The left wall of a rainproof, wall-hung electrical cabinet, 1,854 high and 267 mm deep, joins a 2 mm back, roof and floor, gives the door's seal a face to press on, and holds the door's three cams. Measured from the wall's outer face, the cabinet's underside and its front plane, the seal is 16 mm wide and centred 10.5 mm in; the cams turn about axes 53.5 mm in, at heights of 300, 940 and 1,580 mm, reach 46 mm, are up to 28 mm wide and 8 mm deep at the tip, and each pulls forward with 140 N on an edge 8 mm behind the front. A rail inside is placed by four 4.8 mm rivets, 88 mm behind the front and 580 and 760 mm above and below mid-height, the roof's front edge turns down 25 mm and the floor's turns up 28 mm, and 2,000 walls a year will stand in the rain.

One folded sheet can be wall, seal face and catch for the cams. I take 2 mm galvanised steel, laser cut and bent, since it stands outdoors and 2,000 a year don't pay for a press tool of this length.

A 20 mm flange at the rear takes the back's weld. At the front the sheet turns in by 25 mm, which spans the 16 mm seal, then back by 28 mm as a jamb. The jamb lies 28.5 mm from the cams' axes. The corner of the widest cam swings on a radius of 48 mm, so it enters √(48² − 28.5²) = 39 mm from the middle, and each slot is 84 mm long. It starts 8 mm behind the front and is 12 mm wide, for a cam 8 mm deep; 8 mm of jamb remain behind it.

Both ends are notched for the turned edges of roof and floor, with small ears that close the corners. Four 5 mm holes take the rail's rivets.

The part in CadQuery (millimetres):

```python
"""Left side, lying on its back.

X runs inward from the wall's outer face, Y up the cabinet from mid-height, Z forward from the cabinet's rear.
In the names, Z stands for a height above the underside and Y for a depth behind the front.
"""

import cadquery as cq

SHEET = 2
BEND = 2 * SHEET  # outside radius
SEAM = 0.3
BOX_H = 1854
BOX_D = 267
MID_Z = BOX_H / 2
RIM, SILL = 25, 28  # the frame's face at the sides and top, and at the bottom
JAMB = 28  # the frame turns in all round; 32 would foul a gooseneck punch
BACK_LAP = 20  # the back is seam welded to a flange on each side
CAM_SLOT, CAM_SLOT_Y = (84, 12), 8  # in the left jamb; the cams bear on its front edge
RAIL_RIVET_Y, RAIL_RIVETS, RAIL_RIVET_HOLE = 88, (-760, -580, 580, 760), 5  # above and below the middle
LOCK_Z = 940
LATCH_PITCH = 640
LATCH_ZS = (LOCK_Z + LATCH_PITCH, LOCK_Z - LATCH_PITCH)
UP = (False, True, False)  # from x = 0 inwards, centred on y, upwards


def side_wall():
    """Flange for the back, wall, rim and jamb."""
    length = 2 * (MID_Z - SHEET)
    inside = (
        cq.Workplane(origin=(SHEET, 0, 2 * SHEET))
        .box(RIM - 2 * SHEET, length, BOX_D - 3 * SHEET, centered=UP)
        .edges("|Y")
        .fillet(SHEET)
    )
    opening = cq.Workplane(origin=(BACK_LAP, 0, SHEET)).box(
        RIM - BACK_LAP, length, BOX_D - JAMB - SHEET, centered=UP
    )
    wall = (
        cq.Workplane(origin=(0, 0, SHEET))
        .box(RIM, length, BOX_D - SHEET, centered=UP)
        .edges("|Y")
        .fillet(BEND)
        .cut(inside)
        .cut(opening)
    )

    for end, rim in ((1, RIM), (-1, SILL)):  # notches for the rims of roof and floor, with ears that close the corners
        edge, shoulder = end * MID_Z, end * (MID_Z - rim - SEAM)
        middle = (edge + shoulder) / 2
        rim_notch = cq.Workplane(origin=(0, middle, BOX_D - BEND)).box(RIM, rim + SEAM, BEND, centered=UP)
        jamb_notch = cq.Workplane(origin=(BEND, middle, BOX_D - JAMB)).box(
            RIM - BEND, rim + SEAM, JAMB, centered=UP
        )
        ear = cq.Workplane(origin=(0, edge - end * rim / 2, BOX_D - BEND)).box(
            SHEET, rim - 2 * BEND, BEND - SHEET, centered=UP
        )
        wall = wall.cut(rim_notch).cut(jamb_notch).union(ear)

    rivet_holes = (
        cq.Workplane("YZ")
        .pushPoints([(y, BOX_D - RAIL_RIVET_Y) for y in RAIL_RIVETS])
        .circle(RAIL_RIVET_HOLE / 2)
        .extrude(SHEET)
    )
    return wall.cut(rivet_holes)


cam_slots = (
    cq.Workplane("YZ", origin=(RIM, 0, 0))
    .pushPoints([(z - MID_Z, BOX_D - CAM_SLOT_Y - CAM_SLOT[1] / 2) for z in (*LATCH_ZS, LOCK_Z)])
    .rect(*CAM_SLOT)
    .extrude(-SHEET)
    .edges("|X")
    .fillet(SHEET)
)

result = side_wall().cut(cam_slots)
```
